A tablet stands above a hand controller on a tilting clamp. This stem joins the clamp to the controller's housing.

- Datum: the middle of a flat pad on the housing, 17 × 17 mm.
- Two M3 × 10 screws come up through 5.7 mm of plastic, 3.7 mm ahead of the middle and 3.7 behind it.
- The clamp's hinge is an M4 screw across the controller, 13 mm further from the user than the datum and 29.5 above it. The cheeks of its fork are 10 mm apart, and friction between them holds the tilt, up to 30° each way.
- The user may pick the controller up by the tablet: 7 N, up to 120 mm from the stem's foot.
- Spray and salt air, in constant view.
- 1,500 a year.

All the interfaces lie in one upright plane, and the fork asks for a thickness of 10 mm. So the stem is a flat profile, laser cut from 10 mm plate in 6061-T6, then drilled and tapped. It is left bare and may dull in salt air. A moulded stem would creep under the hinge's clamping force and cost some of its friction.

The foot is 14 mm long on the 17 mm pad. From there the profile leans away from the user and narrows to a 10 mm arm with a round end about the hinge, so the clamp can swing past it. The hinge hole is 4.1 mm.

Lifting by the tablet gives 7 × 0.12 = 0.84 N m at the foot. A sideways lift is the worst: each screw then pulls with 840 / (2 × 5) = 84 N. The arm, 10 × 10 mm, sees 5 MPa. The M3 holes are tapped 5.5 mm deep for the 4.3 mm of screw that enters.

The part in build123d (millimetres):

```python
"""Clamp stem. X runs across the controller, Y away from the user and Z up; the datum, the middle of the pad, lies at (0, 90, 22.5)."""

import math
from build123d import *

STEM_Y = 90
STEM_Z = 22.5
STEM_T = 10
STEM_SCREWS = (-3.7, 3.7)
STEM_HINGE = (103, 52)
HINGE_R = 5


def tan(degrees):
    return math.tan(math.radians(degrees))


def outline(points, plane=Plane.XY):
    """A face through points (u, v); a point (u, v, radius) is reached by an arc, clockwise if the radius is positive."""
    edges = []
    for a, b in zip(points, [*points[1:], points[0]]):
        p, q = Vector(*a[:2]), Vector(*b[:2])
        if len(b) == 3:
            half = (q - p).length / 2
            bulge = math.copysign(abs(b[2]) - math.sqrt(max(b[2] ** 2 - half**2, 0)), b[2])
            edges.append(Edge.make_three_point_arc(p, (p + q) / 2 + Vector(p.Y - q.Y, q.X - p.X).normalized() * bulge, q))
        elif (q - p).length > 1e-9:
            edges.append(Edge.make_line(p, q))
    return plane * Face(Wire(edges))


def half_section(points):
    """The half section of a round piece, from points (radius, z)."""
    return outline(points, Plane.XZ)


def drilled(hole):
    """What a drill leaves: a hole {at, along, d, depth} to its full diameter's depth, with the drill's point. Threads are plain, at their major diameter."""
    r, major, deep = hole["d"] / 2, hole.get("tap", hole["d"]) / 2, hole["depth"]
    thread = [(major, -0.5), (major, hole["tap_depth"]), (r, hole["tap_depth"])] if "tap" in hole else [(r, -0.5)]
    return Plane(origin=hole["at"], z_dir=hole["along"]) * Solid.revolve(half_section([(0, -0.5), *thread, (r, deep), (0, deep + r / tan(59))]), 360, Axis.Z)


def hole(at, along, d, depth, **tapping):
    return {"at": tuple(at), "along": tuple(along), "d": d, "depth": depth, **tapping}


def stem_holes():
    return [*(hole((0, STEM_Y + y, STEM_Z), (0, 0, 1), 2.5, 7, tap=3, tap_depth=5.5) for y in STEM_SCREWS), hole((STEM_T / 2, *STEM_HINGE), (-1, 0, 0), 4.1, STEM_T + 0.5)]


def stem_outline():
    (y, z), r = STEM_HINGE, HINGE_R
    return [(STEM_Y - 7, STEM_Z), (STEM_Y + 7, STEM_Z), (y + r, z - 14), (y + r, z), (y - r, z, -r), (y - r, z - 12), (STEM_Y - 7, STEM_Z + 9)]


with BuildPart() as stem:
    extrude(outline(stem_outline(), Plane.YZ), STEM_T / 2, both=True)
    add([drilled(h) for h in stem_holes()], mode=Mode.SUBTRACT)

result = stem.part
```
